Feet for a farm drone's landing gear, please. Each foot sits on a horizontal 25 mm aluminium tube whose axis must stay 18 mm above the ground. The tube is one long bent piece, closed off at both ends by the frame, so a foot can't be slid on. It is straight for only 16.5 mm to one side of the foot's middle. No holes in the tube.

There are four feet on each aircraft. If a foot takes more than one piece, make these identical: two pieces a foot would mean 160,000 a year. A hard landing on one side puts 853 N on a foot. The ground is stone, mud or concrete, and worn feet are replaced in the field with a screwdriver or hex key.

Since the foot can't slide on, it is two halves that clamp round the tube. Both come from one mould: each has a clearance hole on one side and a screw pilot on the other, 16 mm apart. Turned to face each other, every hole meets a pilot.

The screws sit in ears 21 mm above the tube's axis, away from stones. A gap of 0.3 mm on each half lets them draw the foot tight on the tube.

The foot is 32 mm long, which fits the straight piece with 0.5 mm to spare at the tight end. Below the tube is 5.5 mm of nylon to wear away; 18 less half of 25 gives that figure. The pressure under the tube is 853 / (25 x 32) = 1.1 MPa, so glass-filled nylon is strong enough. The lower edges are rounded by 13.5 mm.

The model, in build123d:

```python
"""Foot pad. One half; y is up."""

from math import radians, tan
from build123d import *

LEG_D = 25
SKID_Z = 18
PAD_L = 32
X = Vector(1, 0, 0)
Z = Vector(0, 0, 1)
CUT = Mode.SUBTRACT


def rect(x0, x1, y0, y1):
    return [(x0, y0), (x1, y0), (x1, y1), (x0, y1)]


def outline(points, plane=Plane.XY, r=0):
    """A polygon sketch; a corner's third number is its own radius or, if negative, its chamfer."""
    corners = [(Vector(*p[:2]), p[2] if len(p) > 2 else r) for p in points]
    with BuildSketch() as sketch:
        Polygon(*[p[:2] for p in points], align=None)
        for radius in {radius for _, radius in corners if radius}:
            (fillet if radius > 0 else chamfer)([v for v in sketch.vertices() if (Vector(v), radius) in corners], abs(radius))
    return plane * sketch.sketch.face()


def prism(points, plane, start, end, r=0, mode=Mode.ADD):
    extrude(outline(points, plane.offset(start), r), end - start, dir=plane.z_dir, mode=mode)


def drafted(points, plane, start, end, draft=1, r=0, mode=Mode.ADD):
    """A prism that narrows from start to end."""
    foot = Plane(plane.offset(start).origin, z_dir=plane.z_dir * (end - start))
    straight = Solid.extrude(outline(points, plane.offset(start), r), plane.z_dir * (end - start))
    flanks = [face for face in straight.faces() if abs(face.normal_at().dot(plane.z_dir)) < 0.5]
    add(straight.draft(flanks, foot, draft), mode=mode)


def peg(at, along, d, length, draft=0, mode=Mode.ADD):
    """A round boss or pin that narrows along its length."""
    plane, tip = Plane(Vector(at), z_dir=Vector(along)), d / 2 - length * tan(radians(draft))
    add(Solid.make_cone(d / 2, tip, length, plane) if draft else Solid.make_cylinder(d / 2, length, plane), mode=mode)


SLIT = 0.3
PILOT_BOSS = 12
PAD_SCREW, PAD_EAR = (8, 21), 4.5

with BuildPart() as pad:
    prism([(-SKID_Z, 0), (0.2 - SKID_Z, 16, 13.5), (15.7, 16, 15), (16, 0)], Plane.YZ, -PAD_L, PAD_L)
    prism(rect(-PAD_L, PAD_L, 12, 30), Plane.XY, 0, PAD_EAR)
    drafted(rect(-PAD_L / 2, PAD_L / 2, -30, 26), Plane.XY, SLIT, 20, 1, 4, Mode.INTERSECT)
    peg((-PAD_SCREW[0], PAD_SCREW[1], PAD_EAR), Z, 7.6, PILOT_BOSS - PAD_EAR, 1)
    peg((-PAD_L, 0, 0), X, LEG_D, 2 * PAD_L, mode=CUT)
    for way, d in ((1, 3.8), (-1, 2.9)):
        peg((way * PAD_SCREW[0], PAD_SCREW[1], 0), Z, d, PILOT_BOSS, 0.6, CUT)

result = pad.part
```
